The display module of a hand-set camera controller needs something to keep it flat on its circuit board and in line with the window.

Origin: the board's front face, at the display's centre; x across, y up, z toward the user. The module is 42 × 30 mm and 2.9 mm thick. The board is 1.6 mm thick, with 1.8 mm holes at x = ±22.25, y = 0, and nothing may stand out behind it. The window's flange covers 42 × 26 mm; being curved, its back is at z = 5.3 in the middle but only 3.97 at its left and right ends.

Room: screw heads start at x = ±28.6, a rubber key mat at y = −19.5, and the board ends at y = 19. The wall's inside curves from z = 6.4 in the middle to 4.0 at x = ±28.

The module weighs 8 g, so only knocks load the part. 3,000 a year.

A frame round the module with a lip at top and bottom does the job. The pocket is 42.3 × 30.3 mm at the board, 0.15 mm free on each side, and 2.9 mm deep like the module.

The lips are 1 mm thick, so they stand at z = 3.9. A lip across the flange's ends would come within 0.1 mm of it, so both stop 13.6 mm from the centre, clear of the flange's 13 mm. They still hold 1.4 mm of the module's edge. Between them the side walls end level with the display.

The sides are 2.2 mm wide, enough to root a 1.6 mm peg; the ends need only 1.5 mm. The two pegs enter the board's holes and stop 0.2 mm short of its back. Glue holds the frame, as an 8 g module hardly pulls on it.

It is moulded in ABS, with 1° of draft on frame, pocket and pegs.

CAD program (FreeCAD, mm):

```python
"""Display bracket. A frame whose two lips keep the display on the key board, clear of the window's flange."""

import math
import FreeCAD as App
import Part
from FreeCAD import Vector

CAST_DRAFT = 3
BOARD_T = 1.6
DISPLAY_W = 42
DISPLAY_H = 30
DISPLAY_T = 2.9
WINDOW_H = 22
WINDOW_LAP = 2
BRACKET_SIDE, BRACKET_END, BRACKET_LIP, BOARD_PEG_D = 2.2, 1.5, 1, 1.8
BRACKET_PEGS = [(side * (DISPLAY_W + 0.3 + BRACKET_SIDE) / 2, 0) for side in (1, -1)]


def rectangle(w, h, z):
    """A rectangular wire centred on the z axis, at height z."""
    x, y = w / 2, h / 2
    return Part.makePolygon([Vector(x, y, z), Vector(-x, y, z), Vector(-x, -y, z), Vector(x, -y, z), Vector(x, y, z)])


def rounded_rectangle(w, h, r, z):
    """A rectangular wire with corners of radius r, centred on the z axis, at height z."""
    x, y = w / 2 - r, h / 2 - r
    arcs = [
        Part.makeCircle(r, Vector(sx * x, sy * y, z), Vector(0, 0, 1), 90 * i, 90 * (i + 1))
        for i, (sx, sy) in enumerate([(1, 1), (-1, 1), (-1, -1), (1, -1)])
    ]
    edges = []
    for i, arc in enumerate(arcs):
        edges.append(Part.makeLine(arcs[i - 1].Vertexes[-1].Point, arc.Vertexes[0].Point))
        edges.append(arc)
    return Part.Wire(edges)


def boss(d, low, high, draft=CAST_DRAFT / 2):
    """A round boss with draft, d across at its free end, which is at high."""
    root = d / 2 + abs(high - low) * math.tan(math.radians(draft))
    return Part.makeCone(root, d / 2, abs(high - low), Vector(0, 0, low), Vector(0, 0, high - low))


width = DISPLAY_W + 0.3 + 2 * BRACKET_SIDE
height = DISPLAY_H + 0.3 + 2 * BRACKET_END
top = DISPLAY_T + BRACKET_LIP
inset = top * math.tan(math.radians(1))
bracket = Part.makeLoft(
    [
        rounded_rectangle(width, height, 1.5, 0),
        rounded_rectangle(width - 2 * inset, height - 2 * inset, 1.5 - inset, top),
    ],
    True,
    True,
)

inset = DISPLAY_T * math.tan(math.radians(1))
pocket = Part.makeLoft(
    [
        rectangle(DISPLAY_W + 0.3, DISPLAY_H + 0.3, 0),
        rectangle(DISPLAY_W + 0.3 - 2 * inset, DISPLAY_H + 0.3 - 2 * inset, DISPLAY_T),
    ],
    True,
    True,
)
bracket = bracket.cut(pocket)

opening = WINDOW_H + 2 * WINDOW_LAP + 1.2
bracket = bracket.cut(
    Part.makeBox(2 * DISPLAY_W, opening, BRACKET_LIP, Vector(-DISPLAY_W, -opening / 2, DISPLAY_T))
)

pegs = [boss(BOARD_PEG_D - 0.25, 0, 0.2 - BOARD_T, 1).translated(Vector(x, y, 0)) for x, y in BRACKET_PEGS]
bracket = bracket.multiFuse(pegs).removeSplitter()

result = bracket
Part.show(result)
```
